- Front ring of a camera head; shades the lens and holds the red "on air" light.
- Datum: lens axis and the front shoulder of the head's tube, distances forward in mm.
- Tube: 84 outside. Its neck is 80.4 across and 4.8 long, with a 0.6 deep groove at 1.9 and 6 wide notches at the top and the bottom.
- Lens barrel: 56 across, ending at 2. Glass 52 across, rim at 1. Widest view 40° off the axis.
- Light: diffuser 18 wide, 5.2 high, 3 deep, seen from front and top, with a gate stub on its back 8.3 to the right, seen from the front, and 37.4 up. Behind it a 3 mm LED, 38 above the axis, its collar seated at 1.
- The tilt axis is 51 behind the shoulder; stay within 85 of it.
- Must come off for service without visible screws.
- 20,000 a year.

With no visible screws allowed, I mould the ring in PC-ABS and snap it on. Its skirt is 80.6 mm inside, 0.1 mm a side over the neck. Four beads, 16 mm long and 0.6 mm high, drop into the groove. Their backs slope 45°, so they strip off the mould core and can be prised free; a notch 6 mm wide underneath takes the blade. Their grip needs trying on first samples.

The hood narrows from 71 to 62 mm in five steps, each 0.9 mm in and 1 mm deep. That slope is 42° from the axis, outside the 40° view, and even a ray from the rim of the glass clears it. The steps face forward, so they come straight out of the mould. The inner lip leaves 0.6 mm round the barrel.

At the top a pocket takes the diffuser with 0.1 mm to spare, and a 3 mm hole in its floor clears the gate stub. With a mouth of 74 mm the pocket breaks into the hood: the front 1 mm of the diffuser's underside is bare there, and its red light falls on the glass. So the mouth is 71 mm, which leaves 1.4 mm of wall under the pocket. The LED's hole ends at the pocket's back; carried on to the front face, it would groove that wall down to 0.95 mm. The LED's socket, 5.6 mm wide, sits in the neck's upper notch and keeps the ring from turning. It would go into the lower notch too, so the fitter must see that the light is on top.

The part in FreeCAD (millimetres):

```python
"""Bezel. The origin is on the tilt axis, 51 mm behind the tube's shoulder; y is the lens axis, the front faces -y, and z is up."""

import math

import FreeCAD as App
import Part
from FreeCAD import Vector

WALL = 2
HEAD_R, HEAD_FRONT, BEZEL_SEAM = 42, -60.5, -51
HEAD_REAR = 74
HOOD_R, HOOD_STEPS, STEP_R, STEP_Y = 35.5, 5, 0.9, 1  # the mouth leaves 1.4 of wall under the tally's pocket
LENS_R = 28
LENS_Y = -53
TALLY_W, TALLY_H, TALLY_D, TALLY_PROUD = 18, 5, 2.8, 0.2
TALLY_GATE_X, TALLY_GATE_Z, GATE_ROOM_D = 8.3, 37.4, 3  # the gate on the tally lens's back, and the room for its stub
LED_Z = HEAD_R - 4
LED_SEAT = BEZEL_SEAM - 1
SKIRT_IN = HEAD_R - 1.7
BEAD = 0.6
BEAD_AT = 2
BEAD_L = 16


def turned(profile):
    """A solid of revolution from (radius, place along the axis)."""
    points = [Vector(r, y, 0) for r, y in profile]
    face = Part.Face(Part.makePolygon(points + points[:1]))
    return face.revolve(Vector(0, 0, 0), Vector(0, 1, 0), 360)


def bead(radius, y, way):
    """The section of a snap bead, or of its groove. Its back slopes 45 degrees, to leave the mould and to be prised off."""
    return [(radius, y - way * 1.2), (radius - BEAD, y - way * 0.2), (radius - BEAD, y + way * 0.3), (radius, y + way * (0.3 + BEAD))]


def beads(seam, way):
    """Four short beads inside the skirt."""
    section = bead(SKIRT_IN, seam + way * BEAD_AT, way)
    ring = turned([*section, (SKIRT_IN + 0.5, section[-1][1]), (SKIRT_IN + 0.5, section[0][1])])
    bar = Part.makeBox(BEAD_L, 2 * HEAD_REAR, 3 * HEAD_R, Vector(-BEAD_L / 2, -HEAD_REAR, -1.5 * HEAD_R))
    cross = bar.rotated(Vector(0, 0, 0), Vector(0, 1, 0), -45).fuse(bar.rotated(Vector(0, 0, 0), Vector(0, 1, 0), 45))
    return ring.common(cross)


def pry_notch(seam):
    """A notch for a blade, under the head."""
    return Part.makeBox(6, 1.6, 5, Vector(-3, seam - 0.8, -HEAD_R - 2.5))


def tally_bar(grow):
    """The tally's place at the top of the bezel."""
    ring = turned([(HEAD_R - TALLY_H - grow, HEAD_FRONT - TALLY_PROUD), (HEAD_R - 0.5, HEAD_FRONT - TALLY_PROUD), (HEAD_R + TALLY_PROUD, HEAD_FRONT + 0.5), (HEAD_R + TALLY_PROUD, HEAD_FRONT + TALLY_D),
                   (HEAD_R - TALLY_H - grow, HEAD_FRONT + TALLY_D)])
    width = TALLY_W + 2 * grow
    return ring.common(Part.makeBox(width, 200, 50, Vector(-width / 2, -100, 0)))


def socket_outline(y, grow):
    """The outline of the LED's socket, round below and square above."""
    r = 2.8 + grow
    left, right = Vector(-r, y, LED_Z), Vector(r, y, LED_Z)
    top = LED_Z + 3 + grow
    square = Part.makePolygon([left, Vector(-r, y, top), Vector(r, y, top), right])
    arc = Part.Arc(right, Vector(0, y, LED_Z - r), left).toShape()
    return Part.Wire([*square.Edges, arc])


front, throat, depth = HEAD_FRONT, HOOD_R - HOOD_STEPS * STEP_R, HOOD_STEPS * STEP_Y
steps = [(HOOD_R - STEP_R * (k + out), front + STEP_Y * (k + 1)) for k in range(HOOD_STEPS) for out in (0, 1)]
bezel = turned([(HEAD_R, BEZEL_SEAM - 0.1), (HEAD_R - 0.1, front + 1), (HEAD_R - 1.1, front), (HOOD_R, front), *steps, (throat - 0.2, LENS_Y + 0.5), (LENS_R + 0.6, LENS_Y + 0.5),
                (LENS_R + 0.6, BEZEL_SEAM), (throat + 1.4, BEZEL_SEAM), (throat + 1.6, front + depth + 1.2), (HOOD_R + 0.8, front + WALL), (SKIRT_IN - 0.15, front + WALL),
                (SKIRT_IN, BEZEL_SEAM - 0.1)])
bezel = bezel.fuse(beads(BEZEL_SEAM, -1)).cut(pry_notch(BEZEL_SEAM))

# floor of the tally's pocket, and the socket of its LED
floor = turned([(HOOD_R - 1.3, front + 2.5), (HOOD_R + 1, front + 1), (HEAD_R - 1, front + 1), (HEAD_R - 1, front + TALLY_D + 1.4), (HOOD_R - 1.3, front + TALLY_D + 1.4)])
floor = floor.common(Part.makeBox(TALLY_W + 3, 200, 50, Vector(-(TALLY_W + 3) / 2, -100, 0)))
socket_l = LED_SEAT - front - TALLY_D
socket = Part.makeLoft([socket_outline(LED_SEAT, 0), socket_outline(LED_SEAT - socket_l, socket_l * math.tan(math.radians(1)))], True, True)
bezel = bezel.fuse(floor).fuse(socket)

bezel = bezel.cut(tally_bar(0.1))
bezel = bezel.cut(Part.makeCylinder(1.55, -front - TALLY_D, Vector(0, 0, LED_Z), Vector(0, -1, 0)))  # ends at the pocket's back, to spare the wall under it
# clears the tally lens's gate
bezel = bezel.cut(Part.makeCylinder(GATE_ROOM_D / 2, WALL, Vector(TALLY_GATE_X, front + TALLY_D, TALLY_GATE_Z), Vector(0, 1, 0)))

result = bezel.removeSplitter()
Part.show(result)
```
